- Keeps twelve embroidery threads apart and in line on the sloping face of a thread-tension unit.
- Threads: 15 mm apart, running down the face, 7.3 mm above it, level with the grooves of the sensing wheels. Datum: the first thread, and the row of eyes.
- Each thread runs through a bought ceramic eyelet with a 4 mm shank and a 6 mm flange.
- Face: a 3 mm plastic shell with a metal plate behind it.
- Room along the threads: tension knobs and discs begin 7 mm below the row at one place; other fittings begin 17 mm above it.
- Operators thread it by hand many times a day.
- Two rows a machine, so 400 a year.

An angle of 1 mm stainless 304 does this: one leg lies on the face, and the other stands up and holds the eyes. It is laser cut, with all its holes, and folded once. The holes for the eyes end 3.2 mm from the bend, over three times the sheet's thickness, so folding doesn't pull them out of round, and the laser keeps their pitch. Stainless needs no coat that hands could wear off, and polishing takes away the burrs that would catch thread.

The holes are 4.2 mm for the glued eyelets, with their centres 7.3 mm above the face, so the thread enters the wheels' grooves without a bend. The lip ends 2 mm above the holes. The leg on the face is 14 mm long and points up the face, where there are 17 mm; only the eyelets' shanks, 2 mm long, reach down towards the knobs, by 1 mm of the 7.

The strip is 175 mm long, 5 mm more than the threads at each end. Two M3 screws hold it. They stand midway between two threads, 22.5 and 142.5 mm from the first, where no thread passes over their heads.

CAD program (FreeCAD, mm):

```python
"""Upper thread guide."""

from math import cos, radians

import FreeCAD as App
import Part
from FreeCAD import Vector

BACK = Vector(0, 1, 0)
UP = Vector(0, 0, 1)
EDGE_BREAK = 0.3  # on the edges of the strip's outline, which a hand meets
NEEDLES, PITCH = 12, 15
NEEDLE_X = [PITCH * k for k in range(NEEDLES)]
CASE_TRAVEL = NEEDLE_X[-1]
GUIDE_SCREW_V = 10
EYELET_HOLE = 4.2
WHEEL_GROOVE = 7.3
GUIDE_SCREW_X = (22.5, 142.5)

CLEARANCE = {2.9: 3.4, 3: 3.4, 4: 4.5, 5: 5.5, 6: 6.6, 8: 9, 10: 11}


def folded(start, end, height, lip, thick):
    near, far = 2 * thick, thick  # bend radii, about one centre
    near_mid = near - near * cos(radians(45))
    far_mid = near - far * cos(radians(45))

    def at(y, z):
        return Vector(start, y, z)

    profile = Part.Wire([
        Part.LineSegment(at(0, lip), at(0, near)).toShape(),
        Part.Arc(at(0, near), at(near_mid, near_mid), at(near, 0)).toShape(),
        Part.LineSegment(at(near, 0), at(height, 0)).toShape(),
        Part.LineSegment(at(height, 0), at(height, thick)).toShape(),
        Part.LineSegment(at(height, thick), at(near, thick)).toShape(),
        Part.Arc(at(near, thick), at(far_mid, far_mid), at(thick, near)).toShape(),
        Part.LineSegment(at(thick, near), at(thick, lip)).toShape(),
        Part.LineSegment(at(thick, lip), at(0, lip)).toShape(),
    ])
    return Part.Face(profile).extrude(Vector(end - start, 0, 0))


def break_edges(sheet, thick, size):
    """A chamfer on both sides of a sheet's outline, but not on its round holes."""
    box = sheet.BoundBox
    tol = 0.01
    rims = []
    for e in sheet.Edges:
        c = e.CenterOfMass
        on_outline = (
            c.x < box.XMin + tol
            or c.x > box.XMax - tol
            or c.y > box.YMax - tol
            or c.z > box.ZMax - tol
        )
        # the edges as long as the sheet is thick run across the outline
        if on_outline and e.Length > thick + tol:
            rims.append(e)
    return sheet.makeChamfer(size, rims)


def eye_strip(ends, height, reach, eye, screw_x, thick=1, screw_v=GUIDE_SCREW_V):
    """An angle with an eye for each thread in its lip, reach out from its back."""
    strip = folded(*ends, height, reach + eye / 2 + 2, thick)
    holes = [Part.makeCylinder(eye / 2, thick, Vector(x, 0, reach), BACK) for x in NEEDLE_X]
    holes += [Part.makeCylinder(CLEARANCE[3] / 2, thick, Vector(x, screw_v, 0), UP) for x in screw_x]
    return strip.cut(holes)


p = eye_strip((-5, CASE_TRAVEL + 5), 14, WHEEL_GROOVE, EYELET_HOLE, GUIDE_SCREW_X)
result = break_edges(p, 1, EDGE_BREAK)
Part.show(result)
```
